- Lies between the cast foot of a robot and the connector box on its back. The box is held under clean air at up to 250 mbar; the duct in the foot is open to the atmosphere.
- Origin: the middle of the duct's opening, which is 180 wide and 110 high with 15 mm corners.
- Foot: a milled iron face that extends at least 145 mm to each side, 100 up and 100 down. Six M8 threads at x = -104, 0 and 104, y = ±66.
- Box: a flat aluminium floor, 288 × 198 mm, with matching clearance holes. Its 110 × 78 mm window for the cables is closed by an air-tight transit inside the box. The screw heads are inside the box.
- Some oil, dust and washing water outside.
- One per robot, 60 a year.

The screws stand inside the pressurized box, so its air reaches the gasket through their holes, and could leak from there to the duct's opening or outside. Every hole therefore needs rubber all round it, and a full sheet does that more surely than a narrow ring.

The gasket has the floor's outline, 288 × 198 mm with rounded corners, and the duct's 180 × 110 mm window. Its 9 mm screw holes leave 6.5 mm of rubber to the window at the two middle screws, which is the narrowest place. Outward from those there are 28.5 mm.

It is 2 mm NBR of 50 Shore A, for the oil, and is squeezed to 1.7 mm. The sheet supports the floor all round the opening, so tightening the screws doesn't bow it over an edge. A steel-rule die cuts outline, window and holes together, which keeps them in register.

The part in CadQuery (millimetres):

```python
"""Duct gasket."""

import cadquery as cq

CLEAR = {4: 4.5, 5: 5.5, 6: 6.6, 8: 9, 10: 11, 12: 13.5, 16: 17.5, 20: 22}
JACKET = 4
GASKET = 2
BEND_R, LAND = 5, 4
BASE_BOX = (280, 190)
BOX_OPENING = (180, 110)
BOX_SPOTS = [(u, v) for u in (-104, 0, 104) for v in (-66, 66)]

window = (
    cq.Workplane("XY")
    .rect(*BOX_OPENING)
    .extrude(GASKET)
    .edges("|Z")
    .fillet(15)
)

result = (
    cq.Workplane("XY")
    .rect(BASE_BOX[0] + 2 * LAND, BASE_BOX[1] + 2 * LAND)
    .extrude(GASKET)
    .edges("|Z")
    .fillet(BEND_R + JACKET + LAND)
    .cut(window)
    .faces(">Z")
    .workplane(origin=(0, 0, GASKET))
    .pushPoints(BOX_SPOTS)
    .hole(CLEAR[8])
)
```
